This foot joins a turning camera mount to the tripod's slip-on sleeve, and carries everything above it. Measured up from its flat outer face on the pan axis, a fixed spindle ends at 13.4 mm in a head 14 mm across and 1.2 mm thick, with one flat 5.5 mm from the axis and an M3 thread 9 mm deep; the turning housing begins at 9 mm with a 20.1 mm bore, which a 17.5 × 1.5 mm O-ring on the foot must seal against grit. The sleeve takes a tongue flush with the outer face, 23 mm wide and 3.8 mm thick, its tip 31 mm from the axis, with side notches of 1.7 mm radius, 1.3 mm deep, at 20 mm. A leaning hand brings 100 N at 20 mm from the axis in any direction, and forced panning brings 0.45 N m; 1,000 are needed a year, for outdoor use.

The foot must carry a tipping load, stop the spindle from turning and hold a seal. Aluminium 6061-T6, milled from bar in two set-ups, does this without a casting tool. The worst section is the tongue at its notches: 100 N × 40 mm / 49 mm³ = 82 MPa, about a third of yield.

A 19.7 mm spigot enters the bore with 0.2 mm clearance all round. Its groove is 2 mm wide and 17.55 mm across at the bottom, which squeezes the ring's cord by 15%. The hub's rim stays 0.7 mm short of the turning housing.

A pocket 1.1 mm deep takes the spindle's head with 0.03 mm of play, and its flat takes the pan torque. Reliefs of 1.5 mm radius at the flat's ends let a round cutter finish the corners. The head, 1.2 mm thick, seats on the pocket's floor. One countersunk M3 screw holds the foot, with its head sunk 0.6 mm below the face that the sleeve slides over.

The part in CadQuery (millimetres):

```python
"""Lower foot, drawn upside down: the hub's rim lies on z = 0, the flat outer face on z = 8.3, and the spigot points to -z."""

import math
import cadquery as cq

AXIS_Z = 40  # the mount's tilt axis above the foot's outer face; SPINDLE_END and PAN_SEAL_Z are heights from that axis
FOOT_R = 12.1
LOWER_H = 8.3
TONGUE_L, TONGUE_W, TONGUE_T = 31, 23, 3.8  # length from the hub's middle
TONGUE_CORNER, TONGUE_EDGE = 5, 1.6
NOTCH_X, NOTCH_R, NOTCH_DEPTH = 20, 1.7, 1.3
SPIGOT_D = 19.7  # enters the turning housing's bore
SEAL_GROOVE = 2
SEAL_STRETCH = 0.05
SPINDLE_END = -26.6
SPINDLE_HEAD_D = 14
FOOT_FLAT = 5.5
KEY_DEPTH = 1.1
PAN_SEAL_D, PAN_SEAL_Z = 17.5, -29.2
CLEAR = {1.6: 1.8, 2: 2.4, 2.5: 2.9, 3: 3.4}  # clearance holes


def hub_section(z, high, half_width, fullness):
    """A level of a foot's hub. Its back follows an arc from the rim to the flat face; its front stands upright."""
    crest = high + 0.1
    arc = (FOOT_R**2 + crest**2) / (2 * crest)
    back = math.sqrt(arc**2 - (arc - crest + z) ** 2)
    widest = -2 * (z / high) ** 3
    points = []
    for k in range(24):
        c, s = math.cos(math.radians(15 * k)), math.sin(math.radians(15 * k))
        r = 1 if c > 0 else (abs(c) ** fullness + abs(s) ** fullness) ** (-1 / fullness)
        x = widest + r * c * (back - widest if c > 0 else FOOT_R + widest + 0.1 * z)
        points.append(cq.Vector(x, r * s * half_width, z))
    return cq.Wire.assembleEdges([cq.Edge.makeSpline(points, periodic=True, parameters=list(range(25)))])


def foot_skin(high):
    """Domed hub and notched tongue. The hub's rim lies on z = 0, and the tongue points to -x."""
    shoulder, half_width = high - TONGUE_EDGE, TONGUE_W / 2 + 0.12
    levels = [(shoulder * f, FOOT_R + (half_width - FOOT_R) * f, 2 + 0.3 * math.sin(math.pi * f)) for f in (0, 0.25, 0.5, 0.75)]
    levels += [(shoulder + TONGUE_EDGE * math.sin(a) / math.sin(1.3), half_width - TONGUE_EDGE * (1 - math.cos(a)), 2) for a in (0, 0.45, 0.9, 1.3)]
    hub = cq.Solid.makeLoft([hub_section(z, high, w, n) for z, w, n in levels])
    notches = (
        cq.Workplane("XY")
        .pushPoints([(-NOTCH_X, side * (TONGUE_W / 2 + NOTCH_R - NOTCH_DEPTH)) for side in (-1, 1)])
        .circle(NOTCH_R)
        .extrude(high)
    )
    return (
        cq.Workplane("XY", origin=(-TONGUE_L, 0, high - TONGUE_T))
        .box(TONGUE_L - 2, TONGUE_W, TONGUE_T, centered=(False, True, False))
        .edges("|Z and <X")
        .fillet(TONGUE_CORNER)
        .faces("|Z")
        .edges("not >X")
        .fillet(TONGUE_EDGE)
        .cut(notches)
        .union(cq.Workplane(obj=hub))
    )


FOOT_SEAT = AXIS_Z - LOWER_H + SPINDLE_END  # how far the spindle's seat lies from the hub's rim
FOOT_GROOVE = AXIS_Z - LOWER_H + PAN_SEAL_Z
FOOT_SINK = 0.6
FOOT_SINK_D = 6.72 + 2 * FOOT_SINK  # ISO 10642 M3

spigot_end = -FOOT_SEAT - KEY_DEPTH
spigot = cq.Workplane("XY").circle(SPIGOT_D / 2).extrude(spigot_end)
groove = (
    cq.Workplane("XY", origin=(0, 0, -FOOT_GROOVE - SEAL_GROOVE / 2))
    .circle((SPIGOT_D + 1) / 2)
    .circle((PAN_SEAL_D + SEAL_STRETCH) / 2)
    .extrude(SEAL_GROOVE)
)

# takes the spindle's head, with reliefs at the flat
corner = math.sqrt((SPINDLE_HEAD_D / 2) ** 2 - FOOT_FLAT**2)
flat = cq.Workplane("XY", origin=(-FOOT_FLAT - 0.03, 0, spigot_end)).box(
    SPINDLE_HEAD_D, 2 * SPINDLE_HEAD_D, KEY_DEPTH, centered=(False, True, False)
)
reliefs = (
    cq.Workplane("XY", origin=(0, 0, spigot_end))
    .pushPoints([(1.2 - FOOT_FLAT, side * (corner - 0.5)) for side in (-1, 1)])
    .circle(1.5)
    .extrude(KEY_DEPTH)
)
seat = (
    cq.Workplane("XY", origin=(0, 0, spigot_end))
    .circle(SPINDLE_HEAD_D / 2 + 0.03)
    .extrude(KEY_DEPTH)
    .intersect(flat)
    .union(reliefs)
)

result = (
    foot_skin(LOWER_H)
    .union(spigot)
    .cut(groove)
    .cut(seat)
    .copyWorkplane(cq.Workplane("XY", origin=(0, 0, LOWER_H)))
    .pushPoints([(0, 0)])
    .cskHole(CLEAR[3], FOOT_SINK_D, 90)
)
```
